- Lower half of a dry housing for a compass on an underwater vehicle; it must not disturb the compass.
- Datum: the cup's rim. A plastic cover enters from above. Its spigot is 63.95 mm across outside and 41 inside, reaches 18 mm down and carries a 2 mm O-ring, centred 12.5 mm down in a groove whose floor is 60.8 mm across. Above 7.5 mm the spigot is 65.15 mm across, and the cover's shoulder stays 0.3 mm above the rim.
- Three M3 screws go radially into the cover, 5 mm below the rim and 120° apart.
- The compass, 30 mm across, is glued upright on the cup's floor.
- A 7/16-20 UNF connector with a 12 mm thread enters from below, 19 mm off the axis.
- At 300 m the sea presses the cover down with 9.7 kN, and the spigot's end must carry it.
- Yearly need: 20.

Aluminium is non-magnetic, and hard anodising protects it in the sea. At 20 a year the cup is turned from bar, 74 mm across and 43 high.

The floor lies 18 mm below the rim, so the spigot stands on it and the 9.7 kN goes straight down, at about 6 MPa. The radial screws only keep the cover from lifting off. The floor is 25 mm thick and takes the connector's full thread.

The seal runs in a 64 mm bore, where the O-ring is squeezed by 20%. On its way in it has to pass the three screw holes, whose edges would cut it. So the first 8 mm are opened to 65.2 mm, where the ring doesn't touch, and a cone of about 20° then presses it gently into the bore. The holes end 6.7 mm below the rim, inside the wider part.

The part in CadQuery (millimetres):

```python
"""Compass cup. z = 0 is its underside; the rim lies at z = 43."""

import cadquery as cq

CLEAR = {3: 3.4, 4: 4.5, 5: 5.5, 6: 6.6, 8: 9}
EDGE = 0.4  # lead-in on turned edges
PORT = 11.11
CUP_SEAL, CUP_ENTRY = 64, 65.2  # the O-ring passes the radial screw holes untouched in the wider entry
COMPASS_CUP = 43
COMPASS_PORT = 19
COMPASS_DEEP = 18

cup = (
    cq.Workplane("XZ")
    .polyline([
        (0, 0),
        (37 - 2, 0),
        (37, 2),
        (37, COMPASS_CUP - EDGE),
        (37 - EDGE, COMPASS_CUP),
        (CUP_ENTRY / 2 + EDGE, COMPASS_CUP),
        (CUP_ENTRY / 2, COMPASS_CUP - EDGE),
        (CUP_ENTRY / 2, COMPASS_CUP - 8),
        (CUP_SEAL / 2, COMPASS_CUP - 8 - 1.7),
        (CUP_SEAL / 2, COMPASS_CUP - COMPASS_DEEP),
        (0, COMPASS_CUP - COMPASS_DEEP),
    ])
    .close()
    .revolve(360, (0, 0), (0, 1))
)

port = (
    cq.Workplane("XY")
    .center(COMPASS_PORT, 0)
    .circle(PORT / 2)
    .extrude(COMPASS_CUP - COMPASS_DEEP)
)
cup = cup.cut(port)

screw_hole = (
    cq.Workplane("YZ", origin=(37.5, 0, COMPASS_CUP - 5))
    .circle(CLEAR[3] / 2)
    .extrude(-6.5)
)
for a in (0, 120, 240):
    cup = cup.cut(screw_hole.rotate((0, 0, 0), (0, 0, 1), a))

result = cup
```
